Job: carry torque from a differential's side gear to a wheel's half shaft in a 1/10 car. We need 240 a year.

Distances run outward along the axle from the differential's centre. The side gear has a 6 mm bore with flats 4.8 mm apart, from a floor at 5.2 to the gear's end at 9.7, and is held by an M2.5 × 6 screw whose head seats at 3.9. Beyond it, a plastic case carries the piece in a 6 mm reamed bore that ends at 17. From there to 20 the housing leaves a 13 mm hole.

The half shaft ends in a 6.8 mm ball centred at 25.5, whose flat tip reaches 3 mm further in. A 2 mm hardened pin, 12 mm long, crosses the ball. The shaft tilts about 7° and must slide a little and pull straight out.

Torque peaks at 0.6 N m, at up to 3,000 rpm. The joint runs in the open, on gritty roads.

The pin rubs in its slots under load and in grit, so wear decides the material. At 0.6 N m each slot carries 0.6 / (2 × 4.75 mm) = 63 N on a narrow line. I use 16MnCr5, turned from bar, and case-harden the cup.

The journal is 5.95 mm, for 0.05 mm of play in the case. Two milled flats, 4.75 mm apart, drive the gear, and the end is tapped M2.5. Torsion there is about 30 MPa.

A 9 mm collar starts at 17.2 and keeps the cup off the case. The cup is 12 mm outside, which clears the 13 mm hole by 0.5 mm a side, with a 7 mm bore for the ball.

The slots are 2.1 mm wide and open at the mouth, so the half shaft slides in and out freely. The bore's floor leaves 1.9 mm behind the ball's tip. A flared mouth gives the tilting shaft room.

CAD program (OpenSCAD, mm):

```openscad
// Outdrive.

$fn = 96;

END_PLAY = 0.2;
FIT = 0.05;  // between a pin or journal and its reamed hole
LEAD_IN = 0.4;
TAP_RUN_OUT = 1.5;  // drilled beyond a thread
MR115 = [5, 11, 4, 6.9];
B6700 = [10, 15, 4, 11.5];
SHAFT = MR115[0];
INNER_JOINT_X = 25.5;
CUP_D = 12;
CUP_FLOOR = 4.9;
CUP_BACK = 6.5;
CUP_FLARE = 0.7;
DRIVE_CUP = [7, 4];  // the outdrive's bore, and its mouth from the joint's centre
DRIVE_SLOT = [2.1, 3];  // for the half shaft's pin: width, floor from the joint's centre
DIFF_BEARING_AT = 13;
SIDE_BACK = 9.7;
OUTDRIVE_BORE = 6;
OUTDRIVE_D = OUTDRIVE_BORE - FIT;
OUTDRIVE_END = 5.2;
OUTDRIVE_FLATS = 4.8;
OUTDRIVE_FLATS_END = SIDE_BACK + 0.1;
OUTDRIVE_COLLAR = [9, DIFF_BEARING_AT + B6700[2] + END_PLAY];  // diameter, start
GEAR_SCREW = 2.5;  // holds the side gear on its flats
GEAR_SCREW_TAPPED = 6;
SIDES = [1, -1];
eps = 0.01;

// A box between two values on each axis.
module block(xs, ys, zs) {
    translate([min(xs), min(ys), min(zs)])
        cube([abs(xs[1] - xs[0]), abs(ys[1] - ys[0]), abs(zs[1] - zs[0])]);
}

// The cutter for a hole that goes up from a face at z = start.
module hole(start, d, depth) {
    translate([0, 0, start - eps])
        cylinder(d = d, h = depth + eps);
}

// The outline of a joint's cup from its back round to the axis; it opens upwards.
function cup(centre, bore, mouth) = [
    [CUP_D / 2 - LEAD_IN, centre - CUP_BACK],
    [CUP_D / 2, centre + LEAD_IN - CUP_BACK],
    [CUP_D / 2, centre + mouth],
    [bore / 2 + CUP_FLARE, centre + mouth],
    [bore / 2, centre + mouth - CUP_FLARE],
    [bore / 2, centre - CUP_FLOOR],
    [0, centre - CUP_FLOOR]
];

// Two drive flats on a shaft's end, and the tapped hole for the screw that holds the gear.
module gear_seat(start, end, flats) {
    for (s = SIDES)
        block([-SHAFT, SHAFT], [s * (flats - FIT) / 2, s * SHAFT], [start - eps, end]);
    hole(start, GEAR_SCREW, GEAR_SCREW_TAPPED);
    hole(start, GEAR_SCREW - 0.45, GEAR_SCREW_TAPPED + TAP_RUN_OUT);
}

journal = OUTDRIVE_D / 2;
collar = OUTDRIVE_COLLAR[0];
collar_at = OUTDRIVE_COLLAR[1];

module outdrive() {
    difference() {
        rotate_extrude()
            polygon(concat(
                [
                    [0, OUTDRIVE_END],
                    [journal - LEAD_IN, OUTDRIVE_END],
                    [journal, OUTDRIVE_END + LEAD_IN],
                    [journal, collar_at],
                    [collar / 2, collar_at],
                    [collar / 2, INNER_JOINT_X - CUP_BACK]
                ],
                cup(INNER_JOINT_X, DRIVE_CUP[0], DRIVE_CUP[1])
            ));
        gear_seat(OUTDRIVE_END, OUTDRIVE_FLATS_END, OUTDRIVE_FLATS);
        block([-DRIVE_SLOT[0] / 2, DRIVE_SLOT[0] / 2], [-CUP_D, CUP_D],
              [INNER_JOINT_X - DRIVE_SLOT[1], INNER_JOINT_X + DRIVE_CUP[1] + eps]);
    }
}

outdrive();
```
